- Upright post on the hand lever that sets a musical automaton to run, pause or stop. The lever swings 28° and carries the post round with it.
- Datum: the underside of the lever, z = 0, which slides just above a fixed plate. The lever is 1.5 mm thick with a 3 mm hole for the post.
- At run, the post's side holds a light steel arm aside, against a light spring. The arm swings level, at z = 29 to 30.5.
- At stop, a steel pin of 1.5 mm, 16 mm long, must stand out level from the post at z = 13.25 and reach 12 mm from its axis. It catches the arms of a spinning governor.
- Allow 1 N sideways at any height.
- The pin's direction is set at assembly. 200 a year.

Two things at two heights have to move with one lever, so a single turned post carries both. I make it 4 mm in diameter and 31.5 mm high. That is 1 mm past the arm it holds.

The foot is 2.95 mm across, for solder in the lever's hole, with a shoulder on the lever's top. It starts at z = 0.1, so it cannot scrape the plate below. One newton at the arm's height is 30 N mm, or about 12 MPa in the foot, and the post bends by less than 0.01 mm.

The pin goes through a 1.55 mm cross hole and is soldered there, held over the full 4 mm. A round post can be turned in the lever until the pin points the right way, and then fixed. Brass turns and solders easily, and nothing here wears fast enough to need steel.

CAD program (OpenSCAD, mm):

```openscad
// Control post. At run its side holds the steel arm (the feeler) aside; at stop its pin stands in the governor's way.

$fn = 96;

SEAM = 0.05;
LOWER_T = 2.5;
LOWER_Z = 19;
LOWER_TOP = LOWER_Z + LOWER_T;
LEVER_T = 1.5;
BARREL_Z = 25.6;
BARREL_H = 19.4;
WORM_Z = 32;
ROTOR_W = 4;
CAM_T = 2.5;
CAM_Z = BARREL_Z + BARREL_H;
FEELER_Z = CAM_Z + 2 * CAM_T + (CAM_T - LEVER_T) / 2;
CONTROL_POST_D = 4;
CONTROL_POST_END_D = 3;
STOP_PIN_D = 1.5;
STOP_PIN_Z = WORM_Z + (ROTOR_W + STOP_PIN_D) / 2;  // at stop the edge of a governor leg meets the pin squarely

// Turned piece with the outer edges broken.
module turned_control_post(start = 0.1, edge = 0.3) {
    end_r = (CONTROL_POST_END_D - SEAM) / 2;
    r = CONTROL_POST_D / 2;
    top = FEELER_Z + LEVER_T + 1 - LOWER_TOP;
    shoulder_edge = min(edge, (r - end_r) / 2);

    rotate_extrude()
        polygon([
            [0, start],
            [end_r - edge, start],
            [end_r, start + edge],
            [end_r, LEVER_T],
            [r - shoulder_edge, LEVER_T],
            [r, LEVER_T + shoulder_edge],
            [r, top - edge],
            [r - edge, top],
            [0, top]
        ]);
}

difference() {
    turned_control_post();
    translate([-CONTROL_POST_D, 0, STOP_PIN_Z - LOWER_TOP])
        rotate([0, 90, 0])
            cylinder(d = STOP_PIN_D + SEAM, h = 2 * CONTROL_POST_D);
}
```
